Each bay of a packaging cell shows a brand name high on its front, on a plate that can be changed without repainting the machine. It lies flat on a painted 2 mm sheet panel with four M4 clearance holes, 506 apart across and 170 up, and nuts can be reached from behind; around the middle of those holes 700 x 260 is free. The graphic needs a clear field of 480 x 150, and hands touch the edges during fitting. Thirty plates a year, indoors.

The plate carries nothing but its own 1.6 kg, so flatness and clean edges matter most. I cut it by laser from 2 mm DC01 sheet and powder-coat it, which gives a ground for any graphic.

It measures 530 x 194, which is 12 beyond the screw centres all round. That puts the four screws in the corners, and their 7.6 heads stay clear of the 480 x 150 field. The holes are 4.5, so M4 screws drop through both sheets even if the hole patterns differ slightly.

The corners have a radius of 6. The cut edges are brushed to a 0.3 break before coating, because hands meet them and because powder thins out on a sharp edge. There are no folds: the panel behind backs the plate over its whole area.

The part in build123d (millimetres):

```python
"""Logo plate."""

from build123d import *

SHEET_T = 2
EDGE_BREAK = 0.3  # brushed onto the cut edges that a hand meets, where a piece is too large to be tumbled
SIGNS = {"Logo plate": (0, 2604, 506, 170), "Seller plate": (-398, 2340, 400, 112), "Number plate": (379, 2340, 316, 112)}  # x, z, screws across and up
SIGN_MARGIN = 12
CLEAR = {3: 3.4, 4: 4.5, 5: 5.5, 6: 6.6, 8: 9, 10: 11, 12: 13.5, 16: 17.5}
UP = (0, 0, 1)
DOWN = (0, 0, -1)


def grid(width, height, centre=(0, 0)):
    return [(centre[0] + i * width / 2, centre[1] + j * height / 2) for i in (-1, 1) for j in (-1, 1)]


def block(xs, ys, zs, mode=Mode.ADD, radius=0, about=Axis.Z):
    box = Solid.make_box(xs[1] - xs[0], ys[1] - ys[0], zs[1] - zs[0], Plane((xs[0], ys[0], zs[0])))
    add(box.fillet(radius, box.edges().filter_by(about)) if radius else box, mode=mode)


def pegs(diameter, length, points, way=UP, mode=Mode.ADD):
    add([Solid.make_cylinder(diameter / 2, length, Plane(point, z_dir=way)) for point in points], mode=mode)


def holes(diameter, depth, points, way=DOWN):
    pegs(diameter, depth, points, way, Mode.SUBTRACT)


def level(points, z):
    return [(x, y, z) for x, y in points]


def break_edges(sheet, thickness, size):
    """Breaks the cut edges round a sheet and round its large openings. A size of 0 leaves them as the laser cuts them."""
    cuts = sheet.faces().filter_by(lambda face: any(abs(edge.length - thickness) < 1e-3 for edge in face.edges()))
    borders = [wire for face in sheet.faces() - cuts for wire in face.wires() if wire.length > 100]
    if size:
        chamfer([edge for wire in borders for edge in wire.edges() if edge in cuts.edges()], size)


def plate(width, height, thickness, radius=0, centre=(0, 0)):
    block((centre[0] - width / 2, centre[0] + width / 2), (centre[1] - height / 2, centre[1] + height / 2), (0, thickness), radius=radius)


name = "Logo plate"
edge_break = EDGE_BREAK

_, _, across, up = SIGNS[name]
with BuildPart() as sign:
    plate(across + 2 * SIGN_MARGIN, up + 2 * SIGN_MARGIN, SHEET_T, 6)
    holes(CLEAR[4], SHEET_T, level(grid(across, up), SHEET_T))
    break_edges(sign, SHEET_T, edge_break)

result = sign.part
```
